The right lower leg (seen from the front) of a child's walking frame needs a shell that holds the calf from behind and passes the knee drive's push to it. Datum: x outward from the body's middle plane, y forward, u down from the knee axis.

- Calf: centred near x = 91, up to 80 mm wide with clothing; it enters from the front.
- Carrier: a flat bar on the outer side, its inner face at x = 137.7. M5 screws pass at y = 0 through a row at u = 185 to 235, 10 mm apart; shell and bar shift together.
- A 38 mm ankle strap goes round the shell at u = 273, kept on by an M3 screw at the inner side, y = 0.
- On the outer side, keep 42.5 mm away from the ankle axis (u = 310, y = 0), where a fitting turns. The shoe's heel rises to about u = 295 when the toes point down.
- Load: 53 N m at the knee, so 265 N fore and aft at u = 200.
- No sharp edges. 50 a year.

An open U lets the leg in from the front and can be rolled from one flat blank, so the shell is laser-cut 5052 sheet, 3 mm thick. Its bend radius is 45.5 mm at mid-thickness, which leaves 88 mm inside for the calf. The straight sides give the bar a flat seat.

The push bends the outer wall at the screws: 265 N × 45.5 mm = 12 N m. The wall is 125 mm high there. Less six 5.5 mm holes, that leaves 92 mm and about 85 MPa, less than half of what 5052 yields at.

The edges are smooth curves. The shell is highest at the outer rear, up to u = 114, near the bar that supports it, and falls to a low band on the inner side, which saves weight. The lower edge rises to u = 267 beside the ankle fitting, 43 mm from its axis. Behind, it reaches u = 287, under the ankle strap and about 8 mm clear of the heel.

The laser leaves square rims, and without a radius the U would have four pointed corners at the front, where the leg enters; the brief allows no sharp edges. So both edges of every rim are rounded to 1 mm, and the corners to 5 mm. This is done on the flat blank, before it is rolled, and the holes are deburred.

The part in FreeCAD (millimetres):

```python
"""Right calf shell. X and Y are the brief's x and y; Z is its u, so it points down the leg."""

import math
import FreeCAD as App
import Part
from FreeCAD import Vector

SHANK = 310
HIP_X, FOOT_X = 178.5, 91
SHANK_SETTINGS = (-20, -10, 0, 10)
SHEET_3 = 3.04
CLEAR = {3: 3.4, 4: 4.5, 5: 5.5, 6: 6.6}
STEP = 5
GAP = 1  # between the knee drive's housing and the thigh's plate
WEDGE_T = 9.525
KNEE_X = round(HIP_X - STEP - WEDGE_T + GAP, 3)
BAR_SCREWS = (195, 215)
CALF_R, CALF_FRONT, CALF_CENTRE = 45.5, 28, -8
CALF_EDGES = [(0, 196, 258), (6, 182, 265), (16, 160, 267), (28, 142, 267), (42, 122, 268), (52, 114, 272), (62, 117, 278), (72, 136, 283), (84, 170, 286),
              (96, 197, 287), (110, 207, 287), (150, 210, 287), (185, 214, 287), (205, 219, 286), (215, 228, 278)]
CALF_CORNER_R, CALF_RIM_R = 5, 1  # no sharp edge meets the leg
ANKLE_STRAP_U = 273
STIRRUP_Y = 31.5
THRUST_T = 1
ANKLE_HUB_T = 12.7
PIVOT_W = round(FOOT_X + STIRRUP_Y + SHEET_3 / 2 - KNEE_X, 3)
EYE_W = ANKLE_HUB_T + THRUST_T
BAR_W = round(PIVOT_W + EYE_W, 3)
CALF_X = round(KNEE_X + BAR_W - SHEET_3 / 2 - CALF_R, 3)
BAR_ROW = sorted({u - longer for u in BAR_SCREWS for longer in SHANK_SETTINGS})  # ankle bar and calf shell move together

CALF_RUN = CALF_FRONT - CALF_CENTRE  # each straight side of the strip
CALF_LENGTH = 2 * CALF_RUN + math.pi * CALF_R


def at(s, aside=0.0):
    """The point s along the strip, and so far to its left."""
    r = CALF_R + aside
    if s <= CALF_RUN:
        return Vector(CALF_X + r, CALF_FRONT - s, 0)
    if s >= CALF_LENGTH - CALF_RUN:
        return Vector(CALF_X - r, CALF_FRONT - (CALF_LENGTH - s), 0)
    angle = (s - CALF_RUN) / CALF_R
    return Vector(CALF_X + r * math.cos(angle), CALF_CENTRE - r * math.sin(angle), 0)


def section():
    stations = (0, CALF_RUN, CALF_LENGTH / 2, CALF_LENGTH - CALF_RUN, CALF_LENGTH)
    inner = [at(s, -SHEET_3 / 2) for s in stations]
    outer = [at(s, SHEET_3 / 2) for s in stations]
    strip = [
        Part.LineSegment(inner[0], inner[1]),
        Part.Arc(inner[1], inner[2], inner[3]),
        Part.LineSegment(inner[3], inner[4]),
        Part.LineSegment(inner[4], outer[4]),
        Part.LineSegment(outer[4], outer[3]),
        Part.Arc(outer[3], outer[2], outer[1]),
        Part.LineSegment(outer[1], outer[0]),
        Part.LineSegment(outer[0], inner[0]),
    ]
    return Part.Face(Part.Wire([line.toShape() for line in strip]))


def between(edges, step=4):
    """What lies between two smooth edges, given as rows (s, low, high); it is thicker and longer than the strip."""
    count, frames = round(CALF_LENGTH / step), []
    for k in range(count + 1):
        s = -1 + (CALF_LENGTH + 2) * k / count
        low, high = smooth(edges, s)
        corners = [at(s, aside * SHEET_3) + Vector(0, 0, z) for aside, z in ((-1, low), (1, low), (1, high), (-1, high))]
        frames.append(Part.makePolygon(corners + corners[:1]))
    return Part.makeLoft(frames, True, False, False, 8)


def smooth(rows, x):
    """The row at x, on curves that pass through the given rows and never overshoot them."""
    rates = [[(v - u) / (b[0] - a[0]) for u, v in zip(a[1:], b[1:])] for a, b in zip(rows, rows[1:])]
    slopes = [rates[0], *([2 * p * q / (p + q) if p * q > 0 else 0 for p, q in zip(a, b)] for a, b in zip(rates, rates[1:])), rates[-1]]
    k = min(max(sum(r[0] <= x for r in rows) - 1, 0), len(rows) - 2)
    h = rows[k + 1][0] - rows[k][0]
    t = (x - rows[k][0]) / h
    return [(1 + 2 * t) * (1 - t) ** 2 * a + t * (1 - t) ** 2 * h * p + t * t * (3 - 2 * t) * b + t * t * (t - 1) * h * q
            for a, b, p, q in zip(rows[k][1:], rows[k + 1][1:], slopes[k], slopes[k + 1])]


def holes_in(x, points, d, depth=12):
    return [Part.makeCylinder(d / 2, depth, Vector(x - depth / 2, y, u), Vector(1, 0, 0)) for y, u in points]


def make_right_calf_shell():
    shell = section().extrude(Vector(0, 0, SHANK))
    shell = shell.common(between(CALF_EDGES)).Solids[0]
    corners = [e for e in shell.Edges if e.CenterOfMass.y > CALF_FRONT - 0.01 and e.Length < 2 * SHEET_3]
    shell = shell.makeFillet(CALF_CORNER_R, corners)
    # Both edges of every rim, and on round the corners; not the seams where the bend begins
    rims = [e for e in shell.Edges if abs(e.CenterOfMass.y - CALF_CENTRE) > 0.01 and e.Length > 2 * SHEET_3]
    shell = shell.makeFillet(CALF_RIM_R, rims)
    holes = holes_in(CALF_X + CALF_R, [(0, u) for u in BAR_ROW], CLEAR[5])
    holes += holes_in(CALF_X - CALF_R, [(0, ANKLE_STRAP_U)], 3)
    return shell.cut(holes)


result = make_right_calf_shell()
Part.show(result)
```
